Two expansion cards lie flat in a server sled and plug to the right into an upright circuit board. This part carries that board. Datum: the sled's lower left front corner, x right, y rear, z up, in mm.

1. The board's right face is at x=120.2, y 36–234, z 41–80.5. It is held by clinched standoffs, 5 long overall, hole 4.2, at (y,z) (48,55.3) (132,55.3) (90,75) (228,73).
2. The deck's top is z=42, with M3 screws at (131.7,109.3) and (132,247).
3. At the front it ends on a panel's recess at z=81.45, with a flush M2.5 screw, head 3.9, at (118.2,14).
4. A cover lies on it at z=82.45, with 2.5 rivets at (117,67) and (117,114).
5. The cards' bracket tongues, 0.8 thick, lie at y 0.8–1.6, z=52.4 and 72.7, to x=130. They must not spring back.
6. Pressing a card in pushes 100 N to the right, at y=90, z=45 or 65.

Yearly need: 12,000.

The push of a card acts up to 23 above the deck, so the part must be held at its top as well as at its feet. It is one sheet of galvanised steel 1.0: an upright web, a strip bent to the left along its top, and two feet bent to the right.

The feet take the deck's screws. The strip is 14 wide, screwed to the front panel and riveted to the cover, and it also keeps the web's long edge straight. How far the web gives under 100 N is to be tested.

The web's right face is at x = 125.2, so the 5 mm standoffs, flush with it, put the board where it is asked. The web ends 2 above the deck except at the feet.

At the front, two fingers 8 high reach to y = 1.8, just 0.2 behind the bracket tongues, and shut them in against the panel. No extra clip is needed. A progressive die makes it, and countersinks the front hole for the flush screw.

The model, in FreeCAD:

```python
"""Riser bracket."""

import FreeCAD as App
import Part
from FreeCAD import Vector

HEIGHT = 83.25
DECK = 41
THICK, THIN = 1.0, 0.8  # this part's sheet; that of the panel, the cover and the tongues
FLOOR = DECK + THICK
RIVET_HOLE = 2.6
FLAT_HOLE = 2.7
FLAT_HEAD = 3.9
M3_CLEAR = 3.4
CLINCH_HOLE = 4.2
COVER_RIVETS = [(117, 67), (117, 114)]
SLOT_PITCH = 20.32
SLOTS = [72.7 - SLOT_PITCH * i for i in range(2)]
DECK_POSTS = [(134.4, 44.2), (131.7, 109.3), (132, 247), (52.4, 277.5)]
WEB_X, STRIP_X, RISER_Y = 125.2, 111.3, (9.2, 252.4)
STRIP_TOP, STRIP_SCREW, RISER_FEET = HEIGHT - THIN, (118.2, 14), DECK_POSTS[1:3]
RISER_REAR = 234
RISER_SCREWS = [(186, 14.3), (102, 14.3), (144, 34), (6, 32)]  # on the riser board

DOWN = Vector(0, 0, -1)


def block(x, y, z):
    return Part.makeBox(x[1] - x[0], y[1] - y[0], z[1] - z[0], Vector(x[0], y[0], z[0]))


def quarter(start, end, centre):
    """Quarter circle from start to end."""
    middle = (start + end - centre * 2).normalize() * (start - centre).Length
    return Part.Arc(start, centre + middle, end).toShape()


def bent_sheet(first, second, centre, y):
    """Two flat legs, given as (x, z) outlines, joined by a bend about centre."""
    first = [Vector(px, y[0], pz) for px, pz in first]
    second = [Vector(px, y[0], pz) for px, pz in second]
    centre = Vector(centre[0], y[0], centre[1])
    edges = Part.makePolygon(first).Edges
    edges.append(quarter(first[-1], second[0], centre))
    edges += Part.makePolygon(second).Edges
    edges.append(quarter(second[-1], first[0], centre))
    return Part.Face(Part.Wire(edges)).extrude(Vector(0, y[1] - y[0], 0))


def drill(diameter, position, direction=DOWN):
    return Part.makeCylinder(diameter / 2, 2 * THICK, position, direction)


web = (WEB_X - THICK, WEB_X)

# top strip and web, bent with an inner radius of THICK
bracket = bent_sheet(
    [
        (WEB_X - 2 * THICK, STRIP_TOP - THICK),
        (STRIP_X, STRIP_TOP - THICK),
        (STRIP_X, STRIP_TOP),
        (WEB_X - 2 * THICK, STRIP_TOP),
    ],
    [
        (WEB_X, STRIP_TOP - 2 * THICK),
        (WEB_X, FLOOR + 2),
        (WEB_X - THICK, FLOOR + 2),
        (WEB_X - THICK, STRIP_TOP - 2 * THICK),
    ],
    (WEB_X - 2 * THICK, STRIP_TOP - 2 * THICK),
    RISER_Y,
)
parts = [block(web, (4, RISER_Y[0]), (FLOOR + 2, STRIP_TOP - 3))]

for z in SLOTS:  # fingers that shut the tongues in
    parts.append(block(web, (2 * THIN + 0.2, 4), (z - 4, z + 4)))

for x, y in RISER_FEET:
    foot = bent_sheet(
        [
            (WEB_X, FLOOR + 2 * THICK),
            (WEB_X, 48),
            (WEB_X - THICK, 48),
            (WEB_X - THICK, FLOOR + 2 * THICK),
        ],
        [
            (WEB_X + THICK, FLOOR),
            (x + 5.5, FLOOR),
            (x + 5.5, FLOOR + THICK),
            (WEB_X + THICK, FLOOR + THICK),
        ],
        (WEB_X + THICK, FLOOR + 2 * THICK),
        (y - 5, y + 5),
    )
    parts.append(foot)

bracket = bracket.multiFuse(parts).removeSplitter()

holes = [drill(M3_CLEAR, Vector(x, y, FLOOR + THICK)) for x, y in RISER_FEET]
holes += [
    drill(CLINCH_HOLE, Vector(WEB_X, RISER_REAR - u, DECK + v), Vector(-1, 0, 0))
    for u, v in RISER_SCREWS
]
holes += [drill(RIVET_HOLE, Vector(x, y, STRIP_TOP)) for x, y in COVER_RIVETS]

screw = Vector(STRIP_SCREW[0], STRIP_SCREW[1], STRIP_TOP)
holes.append(drill(FLAT_HOLE, screw))
holes.append(Part.makeCone(FLAT_HEAD / 2, 0, FLAT_HEAD / 2, screw, DOWN))

for hole in holes:
    bracket = bracket.cut(hole)

result = bracket.removeSplitter()
Part.show(result)
```
